Please design the first gear of a servo's reduction. It sits on a brushed motor's 1.5 mm steel shaft, which stands 4.4 mm out of the motor's face. The shaft's end has a straight knurl, 1.42 to 1.56 mm across.

It drives a brass wheel at 8.55 mm centres with a reduction of 4.7:1. The wheel is module 0.3, has a profile shift of -0.35, and is 1.2 mm wide, from 2.9 to 4.1 mm above the motor's face. Once fitted, the gear must enter a hole that narrows to 5.3 mm together with the motor.

The motor runs at up to 16,200 rpm and gives 12 mN m at the normal current limit. Grease is applied at assembly and the room is sealed. Build rate is 20,000 servos a year, one each.

Centres of 8.55 mm at module 0.3 make 57 teeth in all, and 4.7:1 splits them into 10 and 47. Ten teeth is few, so the pinion takes a profile shift of +0.35, which thickens the roots and matches the wheel's -0.35.

The tooth force is 12 mN m / 1.5 mm = 8 N. Over 1.2 mm of face, with a form factor near 3, that is under 70 MPa, so free-cutting brass will do. It is turned from bar and hobbed, with no hardening.

The bore is 1.45 mm and the shaft's knurl cuts into it, which carries the torque without a key. About 0.5 mm of metal remains between bore and tooth root.

Its length is 1.9 mm. With its end flush with the shaft's, it overlaps the wheel by 0.4 mm below and 0.3 mm above, so small errors in height don't narrow the contact. At 3.8 mm across the tips it clears the 5.3 mm hole.

The model, in CadQuery:

```python
"""Motor pinion. z = 0 is its end toward the motor, 2.5 mm above the motor's face."""

import math
import cadquery as cq

STAGES = [
    (0.3, 10, 47),  # module, pinion's teeth, wheel's teeth; this pinion is in the first stage, the rest follow it
    (0.3, 12, 49),
    (0.3, 12, 49),
    (0.4, 13, 42),
]
SHIFT = 0.35  # plus on pinions, minus on wheels
THINNING = [0.03, 0.022, 0.014, 0.014]  # off each tooth of a stage: the first stage's centres may close by 0.08 before its teeth bind
MOTOR_PINION_L = 1.9
MOTOR_PINION_BORE = 1.45


def polar(r, degrees):
    return r * math.cos(math.radians(degrees)), r * math.sin(math.radians(degrees))


def tip_d(module, count, shift):
    return module * (count + 2 + 2 * shift)


def flank(stage, count, shift):
    """Radius and half angle of an involute tooth: at the root, at three places on the flank, the last its tip."""
    module = STAGES[stage][0]
    pitch, pressure = module * count / 2, math.radians(20)
    base = pitch * math.cos(pressure)
    root, top = pitch + module * (shift - 1.25), tip_d(module, count, shift) / 2
    thick = module * (math.pi / 2 + 2 * shift * math.tan(pressure)) - THINNING[stage]

    def half(r):
        roll = math.acos(min(base / r, 1))
        return math.degrees(thick / (2 * pitch) + math.tan(pressure) - pressure - math.tan(roll) + roll)

    foot = max(root, base)
    return [(r, half(r)) for r in (root, foot, foot + 0.4 * (top - foot), top)]


def teeth(plane, count, half):
    """A toothed outline from one flank, with a tooth on +x."""
    root, foot, middle, top = half
    step = 360 / count
    outline = cq.Workplane(plane).moveTo(*polar(root[0], -root[1]))
    for k in range(count):
        a = k * step
        outline = (
            outline.lineTo(*polar(foot[0], a - foot[1]))
            .threePointArc(polar(middle[0], a - middle[1]), polar(top[0], a - top[1]))
            .threePointArc(polar(top[0], a), polar(top[0], a + top[1]))
            .threePointArc(polar(middle[0], a + middle[1]), polar(foot[0], a + foot[1]))
            .lineTo(*polar(root[0], a + root[1]))
            .threePointArc(polar(root[0], a + step / 2), polar(root[0], a + step - root[1]))
        )
    return outline.close()


def pinion_teeth(plane, stage):
    count = STAGES[stage][1]
    return teeth(plane, count, flank(stage, count, SHIFT))


result = (
    pinion_teeth("XY", 0)
    .extrude(MOTOR_PINION_L)
    .faces(">Z")
    .workplane(origin=(0, 0, 0))
    .hole(MOTOR_PINION_BORE)
)
```
